- The half of a small climbing robot that carries the hinge shaft and, at its far end, a driven axle.
- All places from the axle's centre: x toward the hinge, z off the surface.
- Axle bearings 1.5 × 0.6, outer faces 6.4 apart. Bevel gears 3 across between them.
- Drive along x: gearbox 2 across from x 2.05, flange at 6.8 on a 0.2 shim, M1 screw at z 2.6, motor 3.6 across to x 10, tail to 11.6; it must come out downward.
- Hinge shaft 0.48 at x 16.5, z −0.25. On it turns a tongue 4.4 wide with a knuckle of radius 1. Its underside, 0.25 below the shaft, must stop at 28°. Its side ledges, 5.8 across, have tips 1.7 from the shaft and tops 0.65 above it; they must stop at 180°. Both angles lie between the lines from the shaft to the two halves' axles; the other half's axle is placed from the shaft as this one's is.
- Idle wheels' bearings start at y ±3.4; only their inner rings, 0.85 across, may be touched. The outer rings' bore is 1.15.
- Five 0.1 wires to hold. Ten a year.

The hinge decides this piece. The tongue needs a cheek on each side, so the rails, 1.3 wide and 3 deep, end in round cheeks 4.8 apart and 0.8 thick.

Between them I leave a wedge that ties the rails together. Its sloping face is the stop at 28°, and it begins 1.3 from the shaft, 0.3 clear of the knuckle. At 180° a toe on each cheek, 2.2 long, lands on a ledge. When the joint folds, the ledges need somewhere to go: each cheek has a notch that ends in an arc of radius 1.4 about the shaft, 0.3 inside the ledges' tips.

A boss 1 across and 0.2 high on each cheek meets only the bearing's inner ring. The wires lie in soft silicone, which holds them, in a groove 0.4 wide that runs out in an arc.

Resin printing makes all this without tooling. The bearing seats and the gearbox's 2.02 seat are sized afterwards, and a channel below lets the drive out.

The model, in FreeCAD:

```python
"""Rear link."""

import math
import FreeCAD as App
import Part
from FreeCAD import Vector

LINK_LENGTH = 16.5
PIVOT_DROP = 0.25  # under the drive's axis, which keeps the two motors 0.4 apart at full fold
WIDTH = 10
FOLD_LEAST = 28
LINK_WIDTH = 6.4
LINK_DEPTH = 3
FRONT_RAIL_DEPTH = 2
POCKET_WIDTH = 3.8  # between the rails
FORK_WIDTH, GEAR_POCKET_END = 4.2, 2.1  # room for the bevel pair, wherever its shims set it
BLOCK_START, BLOCK_END = 3.2, 6.8
BLOCK_TOP = 3.6
BLOCK_WIDTH = 5.4
BLOCK_EDGE, BLOCK_BLEND = 0.2, 0.45  # round its top, and along its foot
LEAD_IN = 0.1  # at the mouths of bores and seats
GEARBOX_BORE = 2.02  # reamed
BEARING_SHOULDER_D = 1.25  # clears the inner ring and the boss that stops on it
SEAT_END = 3.2
SEAT_SLOT = 0.7  # passes the output shaft
CHANNEL_WIDTH = 2.3  # passes the gearbox
MOTOR_POCKET_END, POCKET_CORNER = 11.4, 0.4
TAIL_SLOT_END, TAIL_SLOT_WIDTH = 13.2, 1.7
CLEAT_X = 11.9
CLEAT_Y = -1.6
CLEAT_SLOT = 0.4
GROOVE_R, GROOVE_DEPTH = 2, 0.35
TONGUE_WIDTH = 4.4
LAP_GAP = 0.2
KNUCKLE_ROOM = 1.3  # from the pivot to the rear link's wedge; the wires leave over this gap, which never closes
LAP_CORNER = 0.5
TOE_LENGTH, LEDGE_TIP = 2.2, 1.7  # from the pivot
STOP_HEIGHT = 0.65  # above the pivot
LEDGE_GAP = 0.3  # between a ledge's tip and the end of its notch, all the way in: room for the pivot's play and for both printed faces
SHAFT_CHAMFER = 0.05
BOSS_D = 1  # on hubs, gears and cheeks; it stops on a bearing's inner ring and clears the outer one
PIVOT_HOLE = 0.55  # the shaft runs dry in the tongue and in both cheeks
BEARING_WIDTH = 0.6
LINK_SEAT_D = 1.52
HUB_WIDTH = 1.6
SHIM = 0.2
SCREW_HEIGHT = 2.6  # the head passes 0.2 over the top plate
SCREW_PILOT = 0.85
HALF_DEPTH = LINK_DEPTH / 2
FRONT_RAIL_UNDERSIDE = HALF_DEPTH - FRONT_RAIL_DEPTH
DROP_ANGLE = math.degrees(math.atan2(PIVOT_DROP, LINK_LENGTH))
WHEEL_GAP = (WIDTH - LINK_WIDTH) / 2 - HUB_WIDTH
BEARING_Y = LINK_WIDTH / 2 - BEARING_WIDTH
SHIM_X = BLOCK_END - SHIM
SIDES = (-1, 1)


def round_bar(centre, radius, tail, depth):
    """A bar with a round end about centre and a flat one at the end of tail, extruded by depth."""
    side = depth.cross(tail).normalize() * radius
    tip = centre - Vector(tail).normalize() * radius
    arc = Part.Arc(centre - side, tip, centre + side).toShape()
    sides = Part.makePolygon([centre + side, centre + side + tail, centre - side + tail, centre - side])
    return Part.Face(Part.Wire([arc] + sides.Edges)).extrude(depth)


def countersunk_hole(radius, lead_in, depth, mouth, direction):
    """A hole from its mouth inward, with a 90 degree countersink."""
    hole = Part.makeCylinder(radius, depth, mouth, direction)
    return hole.fuse(Part.makeCone(radius + lead_in, radius, lead_in, mouth, direction))


def link_head():
    """What both links share: the fork for the axle, the gearbox's seat and the raised block for the screw."""
    head = round_bar(Vector(0, -LINK_WIDTH / 2, 0), HALF_DEPTH, Vector(BLOCK_END, 0, 0), Vector(0, LINK_WIDTH, 0))
    length = BLOCK_END - BLOCK_START
    block = Part.makeBox(length, LINK_WIDTH, LINK_DEPTH, Vector(BLOCK_START, -LINK_WIDTH / 2, -HALF_DEPTH))
    block = block.fuse(Part.makeBox(length, BLOCK_WIDTH, BLOCK_TOP, Vector(BLOCK_START, -BLOCK_WIDTH / 2, 0)))
    block = block.removeSplitter()
    foot = [e for e in block.Edges
            if abs(e.CenterOfMass.z - HALF_DEPTH) < 0.01 and abs(abs(e.CenterOfMass.y) - BLOCK_WIDTH / 2) < 0.01]
    block = block.makeFillet(BLOCK_BLEND, foot)
    block = block.makeFillet(BLOCK_EDGE, [e for e in block.Edges if e.CenterOfMass.z > BLOCK_TOP - 0.01])
    head = head.fuse(block).removeSplitter()
    head = head.cut(Part.makeBox(LINK_LENGTH, FORK_WIDTH, 2 * LINK_DEPTH,
                                 Vector(GEAR_POCKET_END - LINK_LENGTH, -FORK_WIDTH / 2, -LINK_DEPTH)))
    # The gearbox's seat holds it next to the bevel gear; behind the seat a channel opens downward
    head = head.cut(round_bar(Vector(SEAT_END, 0, 0), CHANNEL_WIDTH / 2,
                              Vector(0, 0, -LINK_DEPTH), Vector(BLOCK_END - SEAT_END, 0, 0)))
    head = head.cut(countersunk_hole(GEARBOX_BORE / 2, LEAD_IN, SEAT_END - GEAR_POCKET_END,
                                     Vector(SEAT_END, 0, 0), Vector(-1, 0, 0)))
    head = head.cut(Part.makeBox(SEAT_END - GEAR_POCKET_END, SEAT_SLOT, LINK_DEPTH,
                                 Vector(GEAR_POCKET_END, -SEAT_SLOT / 2, -LINK_DEPTH)))
    # A recess in the block's rear face takes the drive's shim
    head = head.cut(Part.makeBox(SHIM, POCKET_WIDTH, 2 * BLOCK_TOP, Vector(SHIM_X, -POCKET_WIDTH / 2, -BLOCK_TOP)))
    head = head.cut(countersunk_hole(SCREW_PILOT / 2, LEAD_IN, BLOCK_END - BLOCK_START,
                                     Vector(SHIM_X, 0, SCREW_HEIGHT), Vector(-1, 0, 0)))
    # Seats for two ball bearings 0.5 x 1.5 x 0.6
    for side in SIDES:
        head = head.cut(countersunk_hole(LINK_SEAT_D / 2, LEAD_IN, BEARING_WIDTH,
                                         Vector(0, side * LINK_WIDTH / 2, 0), Vector(0, -side, 0)))
    head = head.cut(Part.makeCylinder(BEARING_SHOULDER_D / 2, BEARING_Y, Vector(0, -BEARING_Y, 0), Vector(0, 1, 0)))
    # The axle gear's boss slides in along a slot in one cheek, which cradles it until the axle is in
    head = head.cut(round_bar(Vector(0, 0, 0), BEARING_SHOULDER_D / 2, Vector(-LINK_DEPTH, 0, 0), Vector(0, BEARING_Y, 0)))
    return head


def motor_room():
    """The opening between a link's rails: a pocket for the motor and a slot for the rotor's tail."""
    room = Part.makeBox(MOTOR_POCKET_END, POCKET_WIDTH, 2 * LINK_DEPTH, Vector(0, -POCKET_WIDTH / 2, -LINK_DEPTH))
    corners = [e for e in room.Edges
               if e.CenterOfMass.x > MOTOR_POCKET_END - 0.01 and abs(e.CenterOfMass.y) > POCKET_WIDTH / 2 - 0.01]
    room = room.makeFillet(POCKET_CORNER, corners)
    tail_x = TAIL_SLOT_END - TAIL_SLOT_WIDTH / 2
    return room.fuse(round_bar(Vector(tail_x, 0, -LINK_DEPTH), TAIL_SLOT_WIDTH / 2,
                               Vector(-tail_x, 0, 0), Vector(0, 0, 2 * LINK_DEPTH)))


def folded_link(width):
    """The room that the front link takes at full fold."""
    top = -FRONT_RAIL_UNDERSIDE - PIVOT_DROP
    room = Part.makeBox(LINK_LENGTH, width, LINK_DEPTH, Vector(-LINK_LENGTH, -width / 2, top - LINK_DEPTH))
    folded = App.Placement(Vector(LINK_LENGTH, 0, -PIVOT_DROP),
                           App.Rotation(Vector(0, -1, 0), FOLD_LEAST - 2 * DROP_ANGLE))
    return room.transformed(folded.toMatrix())


def side_point(x, z):
    """A point of the side view, on the link's right face."""
    return Vector(x, -LINK_WIDTH / 2, z)


# The rails end in round cheeks, each with a toe that stops the joint when it is straight
tilt = math.radians(2 * DROP_ANGLE)
heel_angle = math.asin((STOP_HEIGHT - PIVOT_DROP * math.cos(tilt)) / HALF_DEPTH) - tilt
heel = side_point(LINK_LENGTH + HALF_DEPTH * math.cos(heel_angle), HALF_DEPTH * math.sin(heel_angle))
toe_x = LINK_LENGTH + TOE_LENGTH
toe = side_point(toe_x, STOP_HEIGHT / math.cos(tilt) - PIVOT_DROP - TOE_LENGTH * math.tan(tilt))
corner_x, corner_z = toe_x - LAP_CORNER, HALF_DEPTH - LAP_CORNER
corner_start = side_point(toe_x, corner_z)
corner_middle = side_point(corner_x + LAP_CORNER * math.sqrt(0.5), corner_z + LAP_CORNER * math.sqrt(0.5))
corner_end = side_point(corner_x, HALF_DEPTH)
rail_top = side_point(BLOCK_END, HALF_DEPTH)
rail_bottom = side_point(BLOCK_END, -HALF_DEPTH)
cheek_bottom = side_point(LINK_LENGTH, -HALF_DEPTH)
side_view = Part.Wire([
    Part.LineSegment(rail_bottom, cheek_bottom).toShape(),
    Part.Arc(cheek_bottom, side_point(LINK_LENGTH + HALF_DEPTH, 0), heel).toShape(),
    Part.LineSegment(heel, toe).toShape(),
    Part.LineSegment(toe, corner_start).toShape(),
    Part.Arc(corner_start, corner_middle, corner_end).toShape(),
    Part.LineSegment(corner_end, rail_top).toShape(),
    Part.LineSegment(rail_top, rail_bottom).toShape(),
])
link = Part.Face(side_view).extrude(Vector(0, LINK_WIDTH, 0))
link = link.cut(motor_room())

# Room for the front link. The wedge that stays ties the rails, and stops the tongue when folded
lap_width = TONGUE_WIDTH + 2 * LAP_GAP
link = link.cut(Part.makeBox(LINK_LENGTH, lap_width, 2 * LINK_DEPTH,
                             Vector(LINK_LENGTH - KNUCKLE_ROOM, -lap_width / 2, -LINK_DEPTH)))
link = link.cut(folded_link(lap_width))

# Notches in the cheeks take the front link's ledges at full fold; each ends in an arc about the pivot, round which the ledge swings in
notches = folded_link(LINK_WIDTH).cut(
    Part.makeCylinder(LEDGE_TIP - LEDGE_GAP, LINK_WIDTH, side_point(LINK_LENGTH, -PIVOT_DROP), Vector(0, 1, 0)))
link = link.cut(notches)
link = link.cut(Part.makeCylinder(GROOVE_R, CLEAT_SLOT,
                                  Vector(CLEAT_X, CLEAT_Y - CLEAT_SLOT / 2, HALF_DEPTH - GROOVE_DEPTH + GROOVE_R),
                                  Vector(0, 1, 0)))

# The free wheels' bearings stop on a boss on each cheek
for side in SIDES:
    boss_end = Vector(LINK_LENGTH, side * (LINK_WIDTH / 2 + WHEEL_GAP), -PIVOT_DROP)
    inward = Vector(0, -side, 0)
    link = link.fuse(Part.makeCylinder(BOSS_D / 2, WHEEL_GAP, boss_end, inward))
    link = link.cut(countersunk_hole(PIVOT_HOLE / 2, SHAFT_CHAMFER, LINK_WIDTH / 2, boss_end, inward))

result = link.fuse(link_head()).removeSplitter()
Part.show(result)
```
